This hollow link carries a robot's forearm 123 mm ahead of its elbow. From the elbow's face, 124 by 150 mm, along the forearm's axis it meets eight M5 threads on Ø136 (36° and 54° in each quadrant), a Ø8 dowel 62 mm below the axis, a bearing plate Ø88 reaching 6 mm in with four M4 on Ø79, a seal Ø35 at 94 to 98, a bearing Ø37 at 100 to 107, and a gear Ø90 whose face at 108 has a Ø69 pilot and twelve M3 threads on Ø61.4. The forearm turns from 124 mm on; a 50 × 14 mm buffer underneath, 70 mm out, takes 0.9 kN, and a gauge block, 28 mm across and 12 mm along, with two M3 screws stands on top at 40 mm. In the top edge of the link's front face a 3 mm gauge blade, 7 mm deep and from 58.5 mm above the axis upward, sets the forearm's zero. The elbow drive bends the link with 178 Nm at most; the hall is dry, and 400 are needed a year.

Bending hardly loads this link. Near its narrow end the round shell, of about 57 mm radius with a 6 mm wall, has a section modulus near 52,000 mm³, so even the full 178 Nm gives 3.4 MPa. The wall is there for pouring and stiffness. I choose a cored sand casting in A356, machined at both ends.

The shell tapers from 60 to 56 mm radius. Ribs above, below and at the sides leave four corner pockets, where the M5 heads sit 4 mm deep in a 14 mm collar, within reach of a driver.

A 14 mm wall near the front holds the gear, bearing and seal in line. The gear's M3 screws pass through it from the open rear. The gear lies in a 94 mm recess, 2 mm clear of its ring all round. The buffer sits in a pocket 3 mm deep in the lower rib, on a machined face with two M4 threads.

On raw cast skin the gauge block could rock: a bump of 0.2 mm under one edge tips its 12 mm by nearly 1°. So it sits on a flat milled into the upper rib, 1 mm deep, 36 mm across the rib and 20 mm along it, which leaves 4 mm free all round the block; 7 mm of wall stay under it.

The model, in build123d:

```python
"""Extension."""

import math
from functools import cache
from typing import NamedTuple
from build123d import *

STOCK = 2  # on cast faces that are machined
PLAY = 0.04  # on the diameter of a pilot
SLIP, END_FLOAT = 0.02, 0.4  # the second bearing of each axis slides on one ring, and stands clear of its shoulder
LEAD = 0.5  # lead-in chamfer
PITCH = {3: 0.5, 4: 0.7, 5: 0.8, 6: 1.0, 8: 1.25, 12: 1.0}
CLEARANCE = {3: 3.4, 4: 4.5, 5: 5.5, 6: 6.6, 8: 9}
COUNTERBORE = {3: 6.5, 4: 8, 5: 9.5, 6: 11, 8: 15}
DRILL_POINT = 0.3  # height of a 118 degree point, in diameters
BLADE = 3
BLADE_SEAT = 7
BUFFER = (50, 14, 8)
BUFFER_SCREWS = [(-18, 0), (18, 0)]


def ring(pcd, count, first=0, about=(0, 0)):
    turns = [math.radians(first + 360 * k / count) for k in range(count)]
    return [(about[0] + pcd / 2 * math.cos(t), about[1] + pcd / 2 * math.sin(t)) for t in turns]


def both(size, about=0):
    return about - size, about + size


def on_x(x, side, points=((0, 0),)):
    """Spots (y, z) on a face that looks along +x or -x."""
    return [Plane((x, y, z), x_dir=(0, 1, 0), z_dir=(side, 0, 0)) for y, z in points]


def on(plane, points, height=0):
    return [Plane(plane.from_local_coords((u, v, height)), x_dir=plane.x_dir, z_dir=plane.z_dir) for u, v in points]


class Holes(NamedTuple):
    """Like holes. Each spot lies at the mouth, or where the screw's head bears, and looks out of the metal."""

    spots: list
    kind: str  # drill, tap, ream or seat
    d: float
    depth: float
    blind: bool = False
    head: float = 0  # a counterbore's diameter
    over: float = 0  # how far the counterbore or seat runs on above the spot
    lead: float = 0  # chamfer or countersink at the mouth


def clear(spots, screw, depth, over=0, lead=0):
    return Holes(spots, "drill", CLEARANCE[screw], depth, head=COUNTERBORE[screw] if over else 0, over=over, lead=lead)


def tapped(spots, screw, depth, blind=True, over=0):
    return Holes(spots, "tap", screw, depth, blind, head=COUNTERBORE[screw] if over else 0, over=over)


def reamed(spots, d, depth):
    return Holes(spots, "ream", d, depth, True, lead=0.3)


def seat(spots, d, depth, lead=LEAD, over=0):
    return Holes(spots, "seat", d, depth, lead=lead, over=over)


class Notch(NamedTuple):
    """A zero mark: a slot for the gauge blade. It starts at the spot's origin, and runs out of the metal along the spot's x."""

    spot: Plane
    depth: float = BLADE_SEAT
    length: float = 8


def rim_notch(spot, radius, angle):
    """In the edge of a face, so far from a spot and at an angle from its x."""
    way = spot.x_dir.rotate(Axis((0, 0, 0), spot.z_dir), angle)
    return Notch(Plane(spot.origin + way * radius, x_dir=way, z_dir=spot.z_dir))


def pilot_hole(holes):
    """Diameter and depth of what is drilled before the tap or reamer."""
    if holes.kind == "tap":
        return round(holes.d - PITCH[holes.d], 1), holes.depth + 3 * PITCH[holes.d]
    return (round(holes.d, 1) - (0.2 if holes.d <= 13 else 0.25), holes.depth + 1) if holes.kind == "ream" else (holes.d, holes.depth)


def lathe(points):
    """The solid that a profile (r, z) sweeps about z."""
    return Solid.revolve(Face(Wire.make_polygon([(r, 0, z) for r, z in points])), 360, Axis.Z)


def cut(*patterns):
    """Takes patterns of holes out of the piece that is being built."""
    for h in patterns:
        r, top = h.d / 2, h.over or 0.01
        mouth = [(h.head / 2, top), (h.head / 2, 0), (r, 0)] if h.head else [(r + h.lead, top), (r + h.lead, 0), (r, -h.lead)] if h.lead else [(r, top)]
        floor = [(r, -h.depth), (0, -h.depth)]
        if h.blind:
            d, depth = pilot_hole(h)
            floor = [(r, -h.depth), (d / 2, -h.depth), (d / 2, -depth), (0, -depth - DRILL_POINT * d)]
        tool = lathe([(0, top), *mouth, *floor])
        add([tool.moved(spot.location) for spot in h.spots], mode=Mode.SUBTRACT)


def mark(*notches):
    for n in notches:
        add(along_z(belted((0, 0, BLADE / 2), (n.length, 0, BLADE / 2)), -n.depth, 1).moved(n.spot.location), mode=Mode.SUBTRACT)


def outline(points):
    """A face through points (u, v), or (u, v, radius) where the corner is rounded."""
    face = Face(Wire.make_polygon([p[:2] for p in points]))
    for u, v, radius in (p for p in points if len(p) > 2):
        face = face.fillet_2d(radius, [min(face.vertices(), key=lambda c: math.hypot(c.X - u, c.Y - v))])
    return face


def belted(*circles):
    """The face inside a string round circles (u, v, radius), listed anticlockwise; a radius of 0 is a corner."""
    runs = []
    for (u0, v0, r0), (u1, v1, r1) in zip(circles, circles[1:] + circles[:1]):
        normal = math.atan2(v1 - v0, u1 - u0) - math.acos((r0 - r1) / math.hypot(u1 - u0, v1 - v0))
        way = Vector(math.cos(normal), math.sin(normal))
        runs.append((Vector(u0, v0) + way * r0, Vector(u1, v1) + way * r1))
    edges = []
    for (a, b), (c, _) in zip(runs, runs[1:] + runs[:1]):
        edges += [Edge.make_line(a, b)] + ([Edge.make_tangent_arc(b, b - a, c)] if (c - b).length > 1e-6 else [])
    return Face(Wire(edges))


def disc(d, about=(0, 0)):
    return Face(Wire.make_circle(d / 2)).moved(Pos(*about))


def pane(us, vs, radius=0):
    corners = [(us[0], vs[0]), (us[1], vs[0]), (us[1], vs[1]), (us[0], vs[1])]
    return outline([(*c, radius) if radius else c for c in corners])


def along_x(face, x0, x1):
    """A face in (y, z), drawn out along x."""
    return Solid.extrude(face.moved(Plane.YZ.offset(x0).location), (x1 - x0, 0, 0))


def along_z(face, z0, z1):
    return Solid.extrude(face.moved(Pos(0, 0, z0)), (0, 0, z1 - z0))


class Gear(NamedTuple):
    """A hat-type strain wave unit with its crossed roller bearing; z runs from the flexspline's flange to the circular spline's face."""

    name: str
    ratio: int
    od: float
    ring: float  # length of the outer ring
    length: float
    pilot: float
    outer_pcd: float
    inner_pcd: float
    inner_screws: int
    screw: int
    thread: float  # depth of the inner threads
    wave_d: float
    wave_w: float
    bore: float
    wave_pcd: float  # of four M3 threads, if the shaft has a collar
    end_screw: int  # if the bore is blind, and a screw draws the shaft's end into it
    seal: tuple  # O-ring in the flexspline's flange: bore, cord
    face_seal: tuple  # O-ring in the circular spline's face
    grams: int

    @property
    def wave(self):
        return self.length - WAVE_SET - self.wave_w, self.length - WAVE_SET

    def inner_holes(self, first=0, about=(0, 0)):
        return ring(self.inner_pcd, self.inner_screws, first + 180 / self.inner_screws, about)


WAVE_SET = 2.5
GEAR = {
    1: Gear("high-torque hollow strain wave reducer size 32, 100:1, bearing for 580 Nm of tilt", 100, 142, 26, 44, 110, 132, 100, 16, 5, 11, 80, 14, 44, 56, 0, (116, 2), (86, 1.5), 2850),
    2: Gear("high-torque strain wave reducer size 32, 120:1", 120, 142, 26, 44, 110, 132, 100, 16, 5, 11, 80, 14, 19, 0, 6, (116, 2), (86, 1.5), 2950),
    3: Gear("high-torque strain wave reducer size 25, 80:1", 80, 110, 22, 37, 85, 102, 77, 16, 4, 10, 62, 11, 18, 28, 0, (89, 1.5), (67, 1), 1310),
    4: Gear("flat hollow strain wave reducer size 20, 50:1", 50, 90, 14, 19, 69, 84, 61.4, 12, 3, 7, 50, 7.5, 25, 0, 0, (73, 1.5), (54, 1), 520),
    5: Gear("flat strain wave reducer size 17, 100:1", 100, 80, 14, 18.5, 59, 74, 52, 12, 3, 7, 42, 7, 8, 0, 3, (63, 1.5), (46, 0.8), 420),
}
SEAL = {1: (42, 52, 4), 3: (15, 21, 3), 4: (28, 35, 4), 5: (8, 12, 3)}


def buffer_threads(seats, depth, blind=True):
    return tapped([spot for plane in seats for spot in on(plane, BUFFER_SCREWS)], 4, depth, blind)


MARK_BLOCK, MARK_SCREWS = (28, 12, 9), [(u, 0) for u in both(9)]
EXTENSION_L, SPINE_H = 123, (75, 64)  # the extension's half height at its root and its front
SPINE_SLOPE = math.degrees(math.atan2(SPINE_H[0] - SPINE_H[1], EXTENSION_L))


def spine(along):
    """A spot on top of the extension, from the elbow's front face."""
    return Plane(Vector(0, 0, SPINE_H[0]) + Vector(along, 0, 0).rotate(Axis.Y, SPINE_SLOPE), x_dir=(0, 1, 0), z_dir=Vector(0, 0, 1).rotate(Axis.Y, SPINE_SLOPE))


ELBOW_HALF = 62
ELBOW_FACE = 75
J4_PLATE_D = 88
NECK_DOWEL = (0, -62)
EXTENSION_RING = ring(136, 4, 36) + ring(136, 4, 54)
COLLAR_R, COLLAR_T, RIB_BLEND, CORE_WALL = 76, 14, 5, 6
CORE_R, SPINE_HALF, FLANK_HALF, FLANK_H = (60, 56), (31, 28), (ELBOW_HALF, 59.5), (34, 31)  # at the root and at the front
J4_BACK_X = EXTENSION_L + 4  # the flexspline's flange
J4_FACE_X = J4_BACK_X - GEAR[4].length
J4_WALL_X, J4_BEARING_X = J4_FACE_X - 14, (-28.5, J4_FACE_X - 8)
J4_PLATE_RING = ring(79, 4, 45)
SPINE_MARK, J4_ZERO_R = spine(40).offset(-1), 60  # the gauge block's seat is milled into the rib
EXTENSION_NOTCH = rim_notch(on_x(EXTENSION_L, 1)[0], J4_ZERO_R, 90)
J3_FRONT_BUFFER = Plane(Rot(180, 0, 0) * spine(70).location * Pos(0, 0, -3) * Rot(0, 0, 90))  # it meets the upper arm at 70 degrees
BUFFER_POCKET = pane(both(BUFFER[0] / 2 + 1.5), both(BUFFER[1] / 2 + 1.5), 3.5)
MARK_SEAT = pane(both(MARK_BLOCK[0] / 2 + 4), both(MARK_BLOCK[1] / 2 + 4), 3.5)
EXTENSION_HOLES = {
    "plate": seat(on_x(0, -1), J4_PLATE_D + PLAY, 6),
    "bore": seat(on_x(6, -1), 70, 10, lead=0),
    "wall": seat(on_x(J4_WALL_X - STOCK, -1), 69, STOCK, lead=0),
    "plate screws": tapped(on_x(6, -1, J4_PLATE_RING), 4, 10, False),
    "elbow": clear(on_x(10, 1, EXTENSION_RING), 5, 10, over=COLLAR_T - 10),
    "recess": seat(on_x(EXTENSION_L, 1), 94, EXTENSION_L - J4_FACE_X - 1.5),
    "pilot": seat(on_x(J4_FACE_X + 1.5, 1), GEAR[4].pilot + PLAY, 1.5),
    "bearing": seat(on_x(J4_FACE_X, 1), 37 + SLIP, J4_FACE_X - J4_BEARING_X[1] + END_FLOAT),
    "seal": seat(on_x(J4_BEARING_X[1] - END_FLOAT, 1), SEAL[4][1], J4_BEARING_X[1] - END_FLOAT - J4_WALL_X, lead=0.3),
    "gear": clear(on_x(J4_FACE_X, 1, GEAR[4].inner_holes()), 3, J4_FACE_X - J4_WALL_X),
    "mark": tapped(on(SPINE_MARK, MARK_SCREWS), 3, 10, False),
    "dowel": reamed(on_x(0, -1, [NECK_DOWEL]), 8, 8),
    "buffer": buffer_threads([J3_FRONT_BUFFER], 9, False),
}


def slab(x=(-999, 999), y=(-999, 999), z=(-999, 999)):
    return Solid.make_box(x[1] - x[0], y[1] - y[0], z[1] - z[0], Plane((x[0], y[0], z[0])))


def tapered(sizes, x):
    return sizes[0] + (sizes[1] - sizes[0]) * x / EXTENSION_L


def rib(halves, heights, x0, x1, radius, wall=0):
    sections = [pane(both(tapered(halves, x) - wall), both(tapered(heights, x) - wall), radius) for x in (x0, x1)]
    return Solid.make_loft([s.moved(Plane.YZ.offset(x).location).outer_wire() for s, x in zip(sections, (x0, x1))], ruled=True)


@cache
def extension_skin():
    x0, x1 = -STOCK, EXTENSION_L + STOCK
    with BuildPart() as skin:
        add(Solid.make_cone(tapered(CORE_R, x0), tapered(CORE_R, x1), x1 - x0, Plane.YZ.offset(x0)))
        add([rib(SPINE_HALF, SPINE_H, x0, x1, 4), rib(FLANK_HALF, FLANK_H, x0, x1, 4)])
        on_core = lambda p: abs(math.hypot(p.Y, p.Z) - tapered(CORE_R, p.X)) < 0.01
        fillet([e for e in skin.edges() if e.length > EXTENSION_L and on_core(e @ 0.5) and min(abs((e @ 0.5).Y), abs((e @ 0.5).Z)) > 20], RIB_BLEND)
        add(Solid.make_cone(COLLAR_R, COLLAR_R - 1, COLLAR_T - x0, Plane.YZ.offset(x0)) & rib((ELBOW_HALF - 0.3, ELBOW_HALF - 4), (ELBOW_FACE - 0.4, ELBOW_FACE - 14), x0, x1, 4))
    return skin.part


@cache
def extension_rooms():
    x0, x1 = 16, J4_WALL_X - STOCK
    with BuildPart() as rooms:
        add(Solid.make_cone(tapered(CORE_R, x0) - CORE_WALL, tapered(CORE_R, x1) - CORE_WALL, x1 - x0, Plane.YZ.offset(x0)))
        add(rib(SPINE_HALF, SPINE_H, x0, x1, 4, wall=8))
        add(along_z(pane(both(BUFFER[0] / 2 + 2), both(BUFFER[1] / 2 + 2), 3), -8, 0).moved(J3_FRONT_BUFFER.location), mode=Mode.SUBTRACT)
        add([along_x(disc(70 - 2 * STOCK), -10, 20), along_x(disc(SEAL[4][1] - 2 * STOCK), 20, EXTENSION_L), along_x(disc(94 - 2 * STOCK), J4_FACE_X + 1.5 + STOCK, EXTENSION_L + 10)])
    return rooms.part


with BuildPart() as extension:
    add(extension_skin())
    add(extension_rooms(), mode=Mode.SUBTRACT)
    add(slab((0, EXTENSION_L)), mode=Mode.INTERSECT)
    add(along_z(BUFFER_POCKET, 0, 10).moved(J3_FRONT_BUFFER.location), mode=Mode.SUBTRACT)
    add(along_z(MARK_SEAT, 0, 10).moved(SPINE_MARK.location), mode=Mode.SUBTRACT)
    cut(*EXTENSION_HOLES.values())
    mark(EXTENSION_NOTCH)

result = extension.part
```
